A robot's rear lid swings up over a fixed front cover, on two hinges that stay hidden when it is shut. Design the arm that joins lid and hinge pin. Sizes in mm from the pin's axis, seen from the side.
- Pin: a 5 mm shoulder, between 10 mm washers.
- The lid is fixed from below by two 2.9 mm screws, 36 and 89 behind the axis, into bosses that end 1 below it. The screws lie 14 to the right of the arm's left washer.
- The fixed cover's edge is 20 behind the axis, and its top 9 above. The arm must swing clear of it.
- Opening is 100 degrees. A fixed screw head, 7 across, 16 behind and 4.5 below the axis, must stop the arm there.
- The arm dips into a slot 7 wide, 10 to 25 behind the axis, with its floor 36 below.
- Somebody may lean on the open lid: 3.1 N m an arm.
- Damp; 6,000 a year.

The pin lies under the fixed cover, and the lid has to pass over that cover's edge. A straight arm would hit it. The edge's top corner is √(20² + 9²) = 22 mm from the axis, so the arm runs round the axis as a gooseneck with an inner radius of 24 mm.

The neck is 12 mm wide. A radial leg, 11 mm wide, brings it back to the pin's 5.3 mm hole. The leg's angle is chosen so that its flank meets the stop screw's head at 100 degrees, so the arm is its own stop.

Stainless sheet 3 mm thick fits the 7 mm slot with room on both sides. If somebody leans on the lid, 3.1 N m bends the leg beside the stop: 3100 / 60.5 = 51 MPa.

The profile is cut by laser. One bend makes the foot, with two 3.4 mm holes for the lid's screws.

The model, in CadQuery:

```python
"""Hinge arm. About the hinge's axis; its leg meets the stop screw's head when the lid is open."""

import math
import cadquery as cq

CLEAR_3 = 3.4
HINGE_X = 129
HINGE_Z = 311
HINGE_T = 3
LID_SWING = 100
NECK_R0, NECK_R1, NECK_LEG, HINGE_EYE = 24, 36, 5.5, 5.8
HINGE_FOOT_Z = 310
HINGE_FOOT_Y = 14
HINGE_FOOT_W = 20
HINGE_STOP, STOP_HEAD = (-16, -4.5), 7  # the place of the stop screw from the hinge's axis, and its head
NECK_SCREW_XS = (40, 93)


def polar(r, degrees, x=0, y=0):
    return x + r * math.cos(math.radians(degrees)), y + r * math.sin(math.radians(degrees))


t, foot = HINGE_T, HINGE_FOOT_Z - HINGE_Z
leg = LID_SWING + math.degrees(math.atan2(*HINGE_STOP[::-1]) + math.asin((NECK_LEG + STOP_HEAD / 2) / math.hypot(*HINGE_STOP)))
x0, x1, tip = NECK_SCREW_XS[0] - HINGE_X - 6, NECK_SCREW_XS[1] - HINGE_X + 6, t - HINGE_FOOT_W

# The side: a curved neck, the leg, the eye and the flange above the foot's bend
sector = (
    cq.Workplane("XZ")
    .polyline([(0, foot - 2 * t), (-60, foot - 2 * t), (-60, -60), (0, -60), polar(60, leg), polar(15, leg)])
    .close()
    .extrude(-t)
)
arm = (
    cq.Workplane("XZ")
    .transformed(rotate=(0, 0, leg))
    .rect(NECK_R1 - 0.5, 2 * NECK_LEG, centered=(False, True))
    .extrude(-t)
)
eye = cq.Workplane("XZ").circle(HINGE_EYE).extrude(-t)
flange = (
    cq.Workplane("XY", origin=(x0, 0, foot - 16))
    .box(-NECK_R0 - 1 - x0, t, 16 - 2 * t, centered=False)
    .edges("<X and <Z")
    .fillet(3)
)
side = (
    cq.Workplane("XZ")
    .circle(NECK_R1)
    .circle(NECK_R0)
    .extrude(-t)
    .intersect(sector)
    .union(arm)
    .union(eye)
    .union(flange)
    .cut(cq.Workplane("XZ").circle(2.65).extrude(-t))
)

# A right-angle bend of sheet t, inner radius t
fold = (
    cq.Workplane("YZ", origin=(x0, -t, foot - 2 * t))
    .moveTo(t, 0)
    .lineTo(2 * t, 0)
    .threePointArc(polar(2 * t, 45), (0, 2 * t))
    .lineTo(0, t)
    .threePointArc(polar(t, 45), (t, 0))
    .close()
    .extrude(x1 - x0)
)

plate = (
    cq.Workplane("XY", origin=(x0, tip, foot - t))
    .box(x1 - x0, -t - tip, t, centered=False)
    .edges("|Z and <Y")
    .fillet(3)
)
screws = (
    cq.Workplane("XY", origin=(0, 0, foot - t))
    .pushPoints([(x - HINGE_X, t - HINGE_FOOT_Y) for x in NECK_SCREW_XS])
    .circle(CLEAR_3 / 2)
    .extrude(t)
)

neck = side.union(fold).union(plate).cut(screws)

result = neck
```
